- Holds one drive motor of a pipe crawler in the body's bay, and the bearing of its bevel pinion in line with it. Two per crawler, 300 a year.
- Datum: the motor's axis and its front face.
- Motor: 26 mm gearbox, 13 mm boss 2 mm high, four M3 threads on a 20 mm circle at 45°; 1.9 N m.
- Pinion bearing: 10 × 19 × 5, from 6 to 11 mm ahead of the motor's face. The tooth force is about 300 N.
- Bay: walls 14.5 mm to one side of the axis and 17.5 mm to the other. Two ledges 15 mm above the axis, one at each wall, have an M3 thread each, 11.5 and 14.5 mm to those sides, 2.8 mm ahead of the motor's face.
- The bay's cover is 17.8 mm below the axis. The mating bevel wheel turns from 12 mm ahead.
- Motor and bracket rise into the bay from below, then slide 4.6 mm forward into mesh; they come out the same way. Dry, inside the seals.

The gears need motor and bearing on one axis, so one block carries both: a 13 mm reamed bore for the motor's boss, and a 19 mm seat, 5 mm deep, in the opposite face. I mill it from aluminium 6061 plate, 11 mm thick, which puts the bearing flush with the front.

The four motor screws must lie behind the bearing, so their countersunk heads are sunk 5.3 mm. A 14.5 mm recess behind the seat keeps the bearing's inner ring free.

The block is 31.8 mm wide, which leaves 0.1 mm to each wall. The bay guides it sideways while it rises and slides into mesh, and its flat top stops on the ledges. Two 3.4 mm holes run right through its 28.5 mm height, so both fixing screws are reached from below. They are long for their diameter and are drilled in a jig. The underside ends 13.5 mm below the axis, which leaves 4.3 mm for the 3 mm screw heads above the cover.

CAD program (FreeCAD, mm):

```python
"""Motor bracket. Holds the motor on z = 0, and the pinion's bearing in line with it; the bay's walls guide its sides."""

from math import cos, radians, sin
import FreeCAD as App
import Part
from FreeCAD import Vector

CLEAR = {1.6: 1.8, 2: 2.2, 2.5: 2.7, 3: 3.4, 4: 4.5, 6: 6.1}  # clearance drills
SUNK_HEAD = 2.24  # ISO 10642: head diameter over thread diameter
LEAD = 0.3  # lead-in of seats and shaft ends
CHANNEL_HALF = 16
PINION_BEARING = (10, 19, 5)
MOTOR_X, MOTOR_FACE = 1.5, 27.5  # the motor's axis lies off the middle, so that each pinion meets one wheel only
MOTOR_BOSS = 13
MOTOR_PCD = 20
BRACKET_T, BRACKET_LOW, BRACKET_TOP, BRACKET_SCREW_X, BRACKET_SCREW_Y = 11, -13.5, 15, 13, 24.7
BRACKET_PLAY = 0.1  # to each wall of the bay
BRACKET_SUNK = PINION_BEARING[2] + 0.3  # the motor's screws lie behind the pinion's bearing
UP, DOWN = Vector(0, 0, 1), Vector(0, 0, -1)


def polar(r, angle):
    return r * cos(radians(angle)), r * sin(radians(angle))


def lead_in(at, way, d):
    """Bevels the far mouth of a reamed hole."""
    return Part.makeCone(d / 2 + LEAD, d / 2, LEAD, at, way)


def bored(at, way, d, depth, lead=LEAD):
    """A flat-bottomed H7 seat."""
    mouth = Part.makeCone(d / 2 + lead, d / 2, lead, at, way)
    seat = Part.makeCylinder(d / 2, depth - lead, at + way * lead, way)
    # the seam lies where a motor screw's head breaks the wall
    return [s.rotated(at, UP, 45) for s in (mouth, seat)]


def countersunk(at, way, size, depth, sunk):
    head = round(SUNK_HEAD * size * 20 + 1) / 20
    d = CLEAR[size]
    cone = (head - d) / 2
    return [
        Part.makeCylinder(head / 2, sunk, at, way),
        Part.makeCone(head / 2, d / 2, cone, at + way * sunk, way),
        Part.makeCylinder(d / 2, depth - sunk - cone, at + way * (sunk + cone), way),
    ]


MOTOR_SCREWS = [polar(MOTOR_PCD / 2, 45 + 90 * k) for k in range(4)]

half = CHANNEL_HALF - BRACKET_PLAY
bracket = Part.makeBox(2 * half, BRACKET_TOP - BRACKET_LOW, BRACKET_T, Vector(MOTOR_X - half, BRACKET_LOW, 0))
bracket = bracket.makeFillet(1, [e for e in bracket.Edges if e.BoundBox.ZLength > BRACKET_T / 2])

top = Vector(0, 0, BRACKET_T)
holes = [
    lead_in(Vector(0, 0, 0), UP, MOTOR_BOSS),
    Part.makeCylinder(MOTOR_BOSS / 2, BRACKET_T - LEAD, Vector(0, 0, LEAD)),
]
holes += bored(top, DOWN, PINION_BEARING[1], PINION_BEARING[2])
holes.append(Part.makeCylinder(14.5 / 2, PINION_BEARING[2] + 1.5, top, DOWN))  # clears the inner ring
bracket = bracket.cut(holes)

for x, y in MOTOR_SCREWS:
    bracket = bracket.cut(countersunk(Vector(x, y, BRACKET_T), DOWN, 3, BRACKET_T, BRACKET_SUNK))
for s in (-1, 1):
    at = Vector(MOTOR_X + s * BRACKET_SCREW_X, BRACKET_LOW, MOTOR_FACE - BRACKET_SCREW_Y)
    bracket = bracket.cut(Part.makeCylinder(CLEAR[3] / 2, BRACKET_TOP - BRACKET_LOW, at, Vector(0, 1, 0)))

result = bracket.removeSplitter()
Part.show(result)
```
